Wanted: the side wall of the box under a drone's motor, 400 a year. It closes the space between two flat plates and lets a speed controller breathe.

Zero is the motor's shaft at the box's mid-height, with x outward. The plates are 1.5 mm thick and lie 18 mm apart. Both are 40 mm wide as far as x = 22. There the edge turns 45° about a post at y = ±16.5, with a radius of 3.5 mm, runs straight for 2 mm and closes in an arc of 24.8 mm radius. The posts are 4.5 mm across. Each plate has an edge notch on both sides at x = −16, 6.3 mm wide and 1.15 mm deep. The arm's clamp fills the box up to x = −31.

The controller lies on the lower plate, 7 mm high, from x = −19 to 15, and gives off about 10 W. The motor's socket and plug stand on it, 10 mm higher, from x = −19 to 3 and y = 2 to 12. It is potted, so rain may enter. The plates are screwed to clamp and posts and can hold the wall between them.

The wall carries little, so it can be thin and needs no screws of its own. It is a laser-cut strip of 1 mm 5052, a grade that takes bending well, rolled at the nose and bent at both corners.

It is 18 mm high and fills the gap between the plates. On each side a tab 6 mm wide reaches 1.3 mm beyond both edges into the plates' notches. Once the plates are screwed down, the wall can't slide or be pushed in. But the notches are open outward, so as drawn only the wall's own stiffness keeps its sides from spreading, and 1 mm frees a tab. The corners must be bent a little further, so that each side, when free, stands 1 mm too far in at its tab and then springs against the notches' floors. The tabs end 0.2 mm short of the plates' outer faces.

The corners have an inner radius of 2.5 mm, concentric with the posts, and clear them by 0.25 mm. The wall's ends stop 0.2 mm short of the clamp.

For cooling, each side has two slots 40 mm long and 1.4 mm high, 3 mm above and below mid-height. The lower one lies just below the controller's top and the upper one above it, so air reaches its flank and passes over its outer end from side to side, beyond the socket and plug.

CAD program (build123d, mm):

```python
"""Box wall. Here x counts from the drone's centre: the motor's shaft, the brief's zero, stands at x = 380."""

import math
from build123d import *

POST_L = 18
CLAMP_TO = 349
BOX_W, BOX_H, BOX_PLATE_T, BOX_WALL_T = 40, POST_L, 1.5, 1
BOX_SCREW_X = (345, 402)
BOX_SCREW_Y = 16.5
BOX_CORNER_TURN, BOX_FLAT = 45, 2  # the wall round the nose
BOX_SLOT_X, BOX_SLOT_Z, BOX_SLOT_W = (354, 394), 3, 1.4
BOX_TAB_X, BOX_TAB_W, BOX_TAB_H = 364, 6, BOX_H + 2 * BOX_PLATE_T - 0.4
SIDES = (-1, 1)


def sin(a):
    return math.sin(math.radians(a))


def cos(a):
    return math.cos(math.radians(a))


BOX_CORNER_R = BOX_W / 2 - BOX_SCREW_Y
BOX_NOSE_R = (BOX_SCREW_Y + BOX_CORNER_R * cos(BOX_CORNER_TURN) - BOX_FLAT * sin(BOX_CORNER_TURN)) / cos(BOX_CORNER_TURN)


def box_outline(start, inset=0):
    r, turn, x = BOX_CORNER_R - inset, BOX_CORNER_TURN, BOX_SCREW_X[1]
    corner = (x + r * sin(turn), BOX_SCREW_Y + r * cos(turn))
    nose = (corner[0] + BOX_FLAT * cos(turn), corner[1] - BOX_FLAT * sin(turn))
    with BuildSketch() as outline:
        with BuildLine():
            for s in SIDES:
                Polyline((start, 0), (start, s * (BOX_SCREW_Y + r)), (x, s * (BOX_SCREW_Y + r)))
                RadiusArc((x, s * (BOX_SCREW_Y + r)), (corner[0], s * corner[1]), s * r)
                Line((corner[0], s * corner[1]), (nose[0], s * nose[1]))
            RadiusArc(nose, (nose[0], -nose[1]), BOX_NOSE_R - inset)
        make_face()
    return outline.sketch


BOX_WALL_FROM = CLAMP_TO + 0.2

with BuildPart() as wall:
    with BuildSketch():
        add(box_outline(BOX_WALL_FROM))
        add(box_outline(BOX_WALL_FROM - 1, BOX_WALL_T), mode=Mode.SUBTRACT)
    extrude(amount=BOX_H / 2, both=True)
    with Locations(*[(BOX_TAB_X, s * (BOX_W - BOX_WALL_T) / 2, 0) for s in SIDES]):
        Box(BOX_TAB_W, BOX_WALL_T, BOX_TAB_H)
    with BuildSketch(Plane.XZ), Locations(*[(sum(BOX_SLOT_X) / 2, s * BOX_SLOT_Z) for s in SIDES]):
        SlotOverall(BOX_SLOT_X[1] - BOX_SLOT_X[0], BOX_SLOT_W)
    extrude(amount=BOX_W, both=True, mode=Mode.SUBTRACT)

result = wall.part
```
